The tail of a tote robot needs a cover that lifts off for battery changes. x is from the centreline, y from the drive axle, z from the floor.

- Rim: in line with the skirts, 970 mm wide, tail arc R770 about y = 15, corners R115. The side skirts' tops are at z = 184.5. Behind y = 450 the skirt ends at z = 130, and the groove above it stays open for a laser scanner.
- Front edge: another cover ends at y = 136, top z = 255.
- Battery: 420 mm wide, y 475 to 665, top z = 335.
- Shelf brackets pass over at z = 397 behind y = 440. This lowest shelf may be unbolted for a battery change.
- It must lift past the mast (x ±376, y 140 to 292), a duct (x -370 to -320, to y = 322) and a chain guide (x to -432, y 152 to 167).
- Posts with tops at z = 281 and M5 threads: (±412, 478), (±378, 603).
- Switches fixed to the frame stand through it: 44 mm across at (±392, 548), 29 mm at (±358, 580).
- Two corner lights, one lead each.
- 200 yearly, simple moulds only.

Vacuum-formed ABS, 4 mm thick, gives this large shell from one simple mould. Its outer walls have 3 degrees of draft.

The top rises from z = 255 at the front seam to 285 at y = 400 and runs level behind that, where its underside rests on the posts. Over the battery a hump reaches z = 390. That leaves 51 mm above the battery, and 7 mm under the shelf brackets. The deck cannot be lifted off through those 7 mm, so the lowest shelf is unbolted first. The hump's sides lean 12 degrees so that the deep form releases.

The mast's opening is routed through to the front edge. It has one notch for the duct and one for the chain guide, with 3 to 4 mm to spare, so the deck rises past both without removing them. The switch openings are 4 mm larger than the bezels. The switches therefore stay wired on the frame, and only the two lights must be unplugged. Two slots of 80 x 20 mm are routed near the sides.

CAD program (CadQuery, mm):

```python
"""Rear deck."""

from math import acos, atan2, cos, radians, sin, tan
import cadquery as cq

CLEAR = {2: 2.6, 3: 3.4, 4: 4.5, 5: 5.5, 6: 6.6, 8: 9, 10: 11, 16: 16.5, 22: 22.5}


def mirrored(points):
    return [*points, *[(-u, v) for u, v in points]]


HALF_WIDTH, CORNER_R, NOSE_R, NOSE_CENTRE, NOSE_ANGLE = 485, 115, 770, 15, 33
SKIN = 1.5
RIM_Z = 185
DECK_T, DECK_DRAFT, DECK_EDGE, DECK_SEAM = 4, 3, 15, 137
FRONT_DECK_Z = 255
REAR_DECK_Z, REAR_KNEE = 285, 400
RECESS_Z = 222
MAST_GAP = (381, 295)
HUMP_X, HUMP_Y, HUMP_Z, HUMP_R, HUMP_DRAFT = 335, 440, 390, 735, 12
REAR_SLOT = (372, 475)
SLOT_SIZE = (80, 20)
ISOLATOR = (392, 548)
RESET = (358, 580)
ISOLATOR_D = 44
RESET_D = 29
SWITCH_GAP = 2
DECK_OPENINGS = [(place, d + 2 * SWITCH_GAP) for switch, d in ((ISOLATOR, ISOLATOR_D), (RESET, RESET_D)) for place in mirrored([switch])]  # on the right: rescue socket and release key
LIGHT_Z = 206
LIGHT_LEAD = 6
POSTS = mirrored([(412, 478), (378, 603)])
COLUMN_X = 316
COLUMN_W = 58
COLUMN_OUT = COLUMN_X + COLUMN_W
GUIDE_Y = 152
GUIDE_W = 56
DUCT_X = 345
DUCT_W = 50
DUCT_D = 30


def outline(corners, plane="XY", z=0):
    """A closed wire through corners (u, v) or (u, v, radius)."""
    points, runs = [cq.Vector(c[0], c[1]) for c in corners], []
    for k, (corner, p) in enumerate(zip(corners, points)):
        if len(corner) < 3:
            runs.append([p])
            continue
        radius = corner[2]
        a, b = (points[k - 1] - p).normalized(), (points[(k + 1) % len(points)] - p).normalized()
        half = acos(a.dot(b)) / 2
        runs.append([p + a * (radius / tan(half)), p + (a + b).normalized() * (radius / sin(half) - radius), p + b * (radius / tan(half))])
    path = cq.Workplane(plane, origin=(0, 0, z)).moveTo(runs[0][-1].x, runs[0][-1].y)
    for run in runs[1:] + runs[:1]:
        path = path.lineTo(run[0].x, run[0].y)
        if len(run) == 3:
            path = path.threePointArc(run[1], run[2])
    return path.close()


def end_line(inset=0, half=HALF_WIDTH, corner=CORNER_R, radius=NOSE_R, angle=NOSE_ANGLE):
    """The corners of the base's rounded tail, so far inside its skin."""
    apex = NOSE_CENTRE + (radius - inset) / cos(radians(angle))
    knee = apex - (half - inset) * tan(radians(angle))
    return [(half - inset, knee, corner - inset), (0, apex, radius - inset), (inset - half, knee, corner - inset)]


def end_plan(start, inset=0):
    return [(HALF_WIDTH - inset, start), *end_line(inset), (inset - HALF_WIDTH, start)]


def rear_deck_body(wall=0.0, bottom=RIM_Z, end=DECK_SEAM):
    """The rear deck with its battery hump as a solid; with wall, the room inside it."""
    inset = wall / cos(radians(DECK_DRAFT)) - (RIM_Z - bottom) * tan(radians(DECK_DRAFT))
    body = outline(end_plan(-100, inset), z=bottom).extrude(320 - bottom, taper=DECK_DRAFT)

    slope = atan2(REAR_DECK_Z - FRONT_DECK_Z, REAR_KNEE - DECK_SEAM)
    knee = REAR_KNEE + wall * tan(slope / 2)
    above = [(900, REAR_DECK_Z - wall), (knee, REAR_DECK_Z - wall, 400 - wall), (knee - 600, REAR_DECK_Z - wall - 600 * tan(slope)), (knee - 600, 400), (900, 400)]
    body = body.cut(outline(above, "YZ").extrude(600, both=True))
    body = body.cut(cq.Workplane("XY").box(1200, end + 200, 400, centered=(True, False, False)).translate((0, -200, 0)))

    def on_deck_edge(e):
        box = e.BoundingBox()
        return box.zmin > RECESS_Z and box.ymax > end + 1 and abs(box.xlen - 2 * HALF_WIDTH) > 50

    body = body.edges().filter(on_deck_edge).fillet(DECK_EDGE - wall)

    shrink = wall * tan(radians(45 - HUMP_DRAFT / 2))
    plan = [(HUMP_X - shrink, HUMP_Y + shrink, 50 - shrink), *end_line(shrink, HUMP_X, 50, HUMP_R, 24), (shrink - HUMP_X, HUMP_Y + shrink, 50 - shrink)]
    body = body.union(outline(plan, z=REAR_DECK_Z - wall).extrude(HUMP_Z - REAR_DECK_Z, taper=HUMP_DRAFT))
    body = body.edges(">Z").fillet(DECK_EDGE - wall)
    around = max((f for f in body.faces().vals() if f.innerWires()), key=lambda f: f.Area())
    return body.newObject(around.innerWires()[0].Edges()).fillet(5 + wall)


def mast_gap():
    """The rear deck's opening for the mast. It is notched for the cable duct and the chain guide, so that the deck lifts off past them."""
    (x, y), duct, guide = MAST_GAP, DUCT_W / 2 + 3, COLUMN_OUT + SKIN + GUIDE_W + 4
    way = [(duct - DUCT_X, y, 2), (duct - DUCT_X, y + DUCT_D, 6), (-x, y + DUCT_D, 6)]
    return outline([(-guide, DECK_SEAM - 30), (x, DECK_SEAM - 30), (x, y, 6), *way, (-x, GUIDE_Y + 19, 2), (-guide, GUIDE_Y + 19, 6)])


def corner_planes(z):
    """Planes at the centres of the tail's two rounded corners, each facing out along the bisector."""
    x, knee, radius = end_line()[0]
    turn = 90 - NOSE_ANGLE
    y = knee - radius * tan(radians(turn / 2))
    way = radians(turn / 2)
    return [cq.Plane(origin=(side * (x - radius), y, z), xDir=(0, 0, 1), normal=(side * cos(way), sin(way), 0)) for side in (1, -1)]


deck = (
    rear_deck_body()
    .cut(rear_deck_body(DECK_T, RIM_Z - 10, DECK_SEAM - 10))
    .cut(mast_gap().extrude(500))
    .cut(cq.Workplane("XY").pushPoints(mirrored([REAR_SLOT])).slot2D(*SLOT_SIZE, 90).extrude(500))
    .cut(cq.Workplane("XY").pushPoints(POSTS).circle(CLEAR[6] / 2).extrude(500))
)
for place, d in DECK_OPENINGS:
    deck = deck.cut(cq.Workplane("XY").moveTo(*place).circle(d / 2).extrude(500))
for plane in corner_planes(LIGHT_Z):
    deck = deck.cut(cq.Workplane(plane).workplane(offset=CORNER_R + 5).circle(LIGHT_LEAD / 2).extrude(-20))

result = deck
```
